Carry -7 kV and up to 150 mA from a cable plug into an ion pump, through an alumina tube. All distances count from the inner face of a web in that tube, 2 mm thick with a 2.2 mm hole: outward, the plug grips a 2 mm pin that stands 5 mm clear of the web; inward lie a 3.2 mm bore, a thin sealing cup with a 3.1 mm bore from 27 to 30 mm, a live terminal from 62.8 to 64.3 mm, whose coned 4 mm hole pilots the rod, and a spring clip from 66.3 to 72.3 mm, its jaws 2.2 mm apart. Earthed metal begins at 77.3 mm and needs 3.5 mm of vacuum. The rod is brazed into the cup, pushed blind into the clip, and baked at 350 °C.

Kovar expands about as little as alumina, so the brazed joint beside the ceramic survives the bake. The resistance of a 3 mm rod doesn't matter at 150 mA.

The rod is turned in one piece, 80 mm long. Its first 7 mm are the 2 mm pin: 2 mm pass through the web and 5 mm stand clear for the plug. The step up to 3 mm rests on the web, which sets the depth in the brazing furnace, and the 3.2 mm bore keeps the rod upright.

Inward it ends at 73 mm, 4.3 mm short of earthed metal. The last 3 mm taper to a 1 mm point, which enters the 2.2 mm gap and spreads the jaws. Full diameter then lies under them for 3.7 mm, and the rod can slide there as the pump heats.

The model, in CadQuery:

```python
"""Centre rod, its pin's outer end on z = 0; the web's inner face lies at z = 7, and +Z points inward."""

import cadquery as cq

EDGE = 0.3
ROD_D, ROD_L, ROD_NOSE, ROD_POINT, PIN_D, PIN_L = 3, 80, 3, 1, 2, 7

# the plug's socket takes the pin; the nose spreads the clip
result = (
    cq.Workplane("XZ")
    .polyline([
        (0, 0),
        (PIN_D / 2 - EDGE, 0),
        (PIN_D / 2, EDGE),
        (PIN_D / 2, PIN_L),
        (ROD_D / 2, PIN_L),
        (ROD_D / 2, ROD_L - ROD_NOSE),
        (ROD_POINT / 2, ROD_L),
        (0, ROD_L),
    ])
    .close()
    .revolve(360, (0, 0, 0), (0, 1, 0))
)
```
